Design the fork that moves a winch's clutch ring when the operator swings a lever. Datum: the fork's pivot axis, 68 mm above the drum's axis, with the clutch engaged.

The ring is 140 across and turns with the drum. Two pins with 13 mm heads, on M8 threads, run in its groove. They belong directly below the pivot, level with the drum's axis, one on each side. The fork pivots on two 12 mm screw ends that reach in to 71 from the middle; the bosses that hold them start at 80.

The lever's 12 mm stem stands above the ring. It leans 15° away from the drum, and its axis passes 19 from the pivot on the side away from the drum. The fork swings 13.5°. The slot that guides the lever lets the stem move 0.85 to each side.

A man may push 150 N at 200 above the pivot, even if the ring sticks. It is damp and greasy inside. We make 400 a year.

The push comes to 150 × 200 / 68 = 440 N over both pins, which is little, so stiffness and cheap making decide. I laser-cut one blank of 6.35 mm S355, bend it twice into a U, weld on the stem's nut and only then zinc-plate it.

The arms are 142 apart inside, 1 mm clear of the ring on each side. Outside they measure 154.7, which leaves 2.6 to each pivot boss. The fork must not slide that far: the lever's slot stops it after 0.85. That leaves only 0.15 to the ring, and bends in plate this thick are good to about 0.5, so as drawn an arm can rub on the ring. The arms must go 144 apart inside: after the same slide 1.15 is then left to the ring, and the pivot bosses, 1.6 away, still stay clear. The bends have a 10 mm inside radius.

Each arm has a 12.3 mm eye for the pivot and an M8 thread for the pin, drawn as a plain 8 mm hole, 68 away. The arms are cut so that the pins hang straight below the pivot while the web is square to the leaning stem. The web can then be a plain flat, 25 above the pivot and well clear of the ring. Its 14 mm hole lets the stem through to a nut welded beneath. The arms narrow toward the pins, with rounded corners.

The part in CadQuery (millimetres):

```python
"""Yoke. The origin is on the pivot axis, midway between the arms. Z runs up along the stem, so the part stands 15 degrees from its place in the winch; the drum is toward +X."""

from math import cos, radians, sin
import cadquery as cq

PIVOT_Z = 68
LEAN = 15
YOKE_T, YOKE_Y, YOKE_BEND_R, YOKE_V, YOKE_U, YOKE_TIP, YOKE_CORNER_R, YOKE_EYE = 6.35, 71, 10, 25, (-33, 13), 11, 8, 12.3
FORK_PIN = (-PIVOT_Z * sin(radians(LEAN)), -PIVOT_Z * cos(radians(LEAN)))
STEM_U = -19
WELD_NUT_HOLE = 14
YOKE_TOP = YOKE_V + YOKE_T
YOKE_ARM = [(YOKE_U[1], -8), (FORK_PIN[0] + YOKE_TIP, FORK_PIN[1] - YOKE_TIP), (FORK_PIN[0] - YOKE_TIP, FORK_PIN[1] - YOKE_TIP), (YOKE_U[0], -8)]

arm = (
    cq.Workplane("XZ")
    .polyline([(YOKE_U[0], YOKE_TOP), (YOKE_U[1], YOKE_TOP), *YOKE_ARM])
    .close()
    .extrude(YOKE_Y + YOKE_T, both=True)
    .edges("|Y")
    .edges("<Z")
    .fillet(YOKE_CORNER_R)
)
pin_holes = (
    cq.Workplane("XZ")
    .circle(YOKE_EYE / 2)
    .moveTo(*FORK_PIN)
    .circle(8 / 2)
    .extrude(2 * YOKE_Y, both=True)
)

outer = (
    cq.Workplane("XY", origin=(0, 0, YOKE_V - 2 * YOKE_Y))
    .box(2 * YOKE_Y, 2 * (YOKE_Y + YOKE_T), 4 * YOKE_Y + 2 * YOKE_T)
    .edges("|X")
    .fillet(YOKE_BEND_R + YOKE_T)
)
inner = (
    cq.Workplane("XY", origin=(0, 0, YOKE_V - 2 * YOKE_Y))
    .box(2 * YOKE_Y, 2 * YOKE_Y, 4 * YOKE_Y)
    .edges("|X")
    .fillet(YOKE_BEND_R)
)

stem_hole = cq.Workplane("XY").center(STEM_U, 0).circle(WELD_NUT_HOLE / 2).extrude(2 * YOKE_TOP)

result = arm.cut(pin_holes).intersect(outer.cut(inner)).cut(stem_hole)
```
